- A flag on a pole for the back of a toy rover, pushed in by a child from above and painted with poster paint.
- Heights are from the floor; sideways sizes are from the middle of the pole.
- Roof: 46.5 to 49 mm high, with a through slot 7.3 mm wide and 2.7 mm front to back.
- Below the roof, a flat vertical plate stands behind the slot and reaches far down. Its face is 0.1 mm in front of the slot's rear edge.
- A 2 mm axle crosses below, its top at 19.5 mm; stay well above it.
- A hand-operated switch lever swings across, 4.5 mm in front of the pole, up to 85.5 mm high. The flag must never lean into it.
- Overall height limit 130 mm.
- No glue. 50,000 a year.

The switch lever decides the foot. A pole held only by the 2.5 mm thick roof has 0.2 mm of play in its slot. It could lean 0.2/2.5 x 36.5 = 2.9 mm at the lever's top, most of the 4.5 mm gap.

So the tenon runs on for 15 mm below the roof, flat against the plate. Lean toward the lever is then 0.1 mm over 17.5 mm, or 0.3 mm at the same height. The tail narrows from 7.5 to 5 mm, which helps a child find the slot, and it ends at 31.5 mm, well above the axle.

The piece is flat, laser-cut from 2.5 mm plywood and painted. The 7.5 mm pole presses into the 7.3 mm slot. Shoulders 11.5 mm wide and 3 mm high stop it on the roof.

The flag itself is 40.5 x 24.5 mm, set to one side of the pole, with its top at 106 mm.

The model, in FreeCAD:

```python
"""Flag, lying flat on z = 0: y is the height from the floor, and x = 0 is the middle of the pole."""

import FreeCAD as App
import Part
from FreeCAD import Vector

PLY = 2.5
WALL_TOP = 46.5
DECK_TOP = WALL_TOP + PLY
FLAG_WIDTH, FLAG_HEIGHT, FLAG_TOP, POLE_WIDTH = 40.5, 24.5, 106, 7.5
FLAG_FOOT = (11.5, 3)  # shoulders for a tenon as wide as the pole
FLAG_TAIL, FLAG_TAIL_TIP = 15, 5  # the tenon runs on down the rear plate, so the flag can't lean toward the lever

foot_width, foot_height = FLAG_FOOT
outline = [
    (-FLAG_TAIL_TIP / 2, WALL_TOP - FLAG_TAIL),
    (FLAG_TAIL_TIP / 2, WALL_TOP - FLAG_TAIL),
    (POLE_WIDTH / 2, WALL_TOP),
    (POLE_WIDTH / 2, DECK_TOP),
    (foot_width / 2, DECK_TOP),
    (foot_width / 2, DECK_TOP + foot_height),
    (POLE_WIDTH / 2, DECK_TOP + foot_height),
    (POLE_WIDTH / 2, FLAG_TOP - FLAG_HEIGHT),
    (FLAG_WIDTH - POLE_WIDTH / 2, FLAG_TOP - FLAG_HEIGHT),
    (FLAG_WIDTH - POLE_WIDTH / 2, FLAG_TOP),
    (-POLE_WIDTH / 2, FLAG_TOP),
    (-POLE_WIDTH / 2, DECK_TOP + foot_height),
    (-foot_width / 2, DECK_TOP + foot_height),
    (-foot_width / 2, DECK_TOP),
    (-POLE_WIDTH / 2, DECK_TOP),
    (-POLE_WIDTH / 2, WALL_TOP),
]
points = [Vector(x, y, 0) for x, y in outline]
flag = Part.Face(Part.makePolygon(points + points[:1])).extrude(Vector(0, 0, PLY))

result = flag
Part.show(result)
```
